The wrist of a small pneumatic robot turns 90 degrees, driven by a rack. This toothed shaft carries the gripper. Heights are from the wrist body's lower face, up positive.

- Rack: module 0.8, 20 degree teeth, pitch line 8 mm from the shaft's axis, centre at 15.75 mm; force 111 N.
- Bearings 10 × 19 × 5 mm, at 1.5 to 6.5 and 25 to 30 mm.
- The gripper's block has a 10 mm bore and sits from −1 to −19 mm. An M5 screw and washer from below must hold it up, and an M6 set screw at −10 mm must turn it.
- With the arm level, 2 kg hangs 171 mm below the face.
- Two million turns a year; 600 pieces a year.

A pitch radius of 8 mm at module 0.8 makes 20 teeth. With 111 N on 15.5 mm of face, the tooth root sees about 28 MPa. The shaft matters more: 2 kg at 171 mm and the gripper's own weight bend it with about 3.8 N m, or 39 MPa in 10 mm of solid steel. 42CrMo4 carries that for millions of turns.

Shaft and teeth are one piece, turned and then hobbed, so no key can work loose. Shoulders of 12.6 mm beside the teeth locate the bearings' inner rings, and both journals are ground in one holding.

The flat for the set screw is 8 mm long and closed at both ends, so the gripper cannot slide off even if its end screw loosens. The shaft stops 0.2 mm short of the block's lower face, so the washer pulls on the block. The M5 thread is 11 mm deep and ends well below the lower bearing.

The model, in CadQuery:

```python
"""Pinion. z = 0 lies 3 mm above the wrist body's lower face, and z points up."""

import math
import cadquery as cq

WRIST_Z = (-3, 27)
WRIST_BEARING, WRIST_LIP = (10, 19, 5), 1.5  # 6800
MODULE = 0.8
TEETH = 20
BACKLASH = 0.08
CHUCK_SCREW_Z = (-13, -96)
PINION_END = -21.8
PINION_FLAT = 8
PINION_R = MODULE * TEETH / 2
PITCH = {5: 0.8}


def turn(u, v, degrees):
    c, s = math.cos(math.radians(degrees)), math.sin(math.radians(degrees))
    return u * c - v * s, u * s + v * c


def turned(points):
    """A half section (radius, z), revolved about z."""
    return cq.Workplane("XZ").polyline(points).close().revolve(360, (0, 0), (0, 1))


def tapped(point, d, depth):
    """A blind thread, and its core hole three pitches further."""
    pitch = PITCH[d]
    thread = cq.Workplane("XY", origin=point).circle(d / 2).extrude(depth)
    core = cq.Workplane("XY", origin=point).circle(round(d - pitch, 1) / 2).extrude(depth + 3 * pitch)
    return thread.union(core)


def pinion_outline():
    """Involute teeth of 20 degrees; the first points along x."""
    base, tip, root = PINION_R * math.cos(math.radians(20)), PINION_R + MODULE, PINION_R - 1.25 * MODULE
    unwound = lambda r: math.degrees(math.sqrt(max(r * r - base * base, 0)) / base - math.acos(min(base / r, 1)))
    half = lambda r: math.degrees((math.pi * MODULE - BACKLASH) / 4 / PINION_R) + unwound(PINION_R) - unwound(r)
    radii = [root, base, (base + PINION_R) / 2, PINION_R, (PINION_R + tip) / 2, tip]
    tooth = [(r, -half(r)) for r in radii] + [(r, half(r)) for r in reversed(radii)]
    return [turn(r, 0, a + 360 * k / TEETH) for k in range(TEETH) for r, a in tooth]


PINION_Z = (WRIST_Z[0] + WRIST_LIP + WRIST_BEARING[2] + 1.5, WRIST_Z[1] - WRIST_BEARING[2] - 1.5)

r, (low, high), journal = WRIST_BEARING[0] / 2 - 0.01, PINION_Z, WRIST_BEARING[0] / 2 + 0.005

shaft = turned([
    (0, PINION_END), (r - 0.5, PINION_END), (r, PINION_END + 0.5), (r, WRIST_Z[0]),
    (journal, WRIST_Z[0] + 1), (journal, low - 1.5), (6.3, low - 1.5), (6.3, high + 1.5), (journal, high + 1.5),
    (journal, WRIST_Z[1] - 0.5), (r - 0.5, WRIST_Z[1]), (0, WRIST_Z[1]),
])
gear = cq.Workplane("XY", origin=(0, 0, low)).polyline(pinion_outline()).close().extrude(high - low)

# flat for the set screw, closed at both ends
flat = (
    cq.Workplane("XY", origin=(WRIST_BEARING[0] / 2 - 1, 0, CHUCK_SCREW_Z[0]))
    .box(2, 2 * r, PINION_FLAT, centered=(False, True, True))
)

pinion = (
    shaft.union(gear)
    .cut(flat)
    .cut(tapped((0, 0, PINION_END), 5, 11))  # the hand hangs on the end screw
)

result = pinion
```
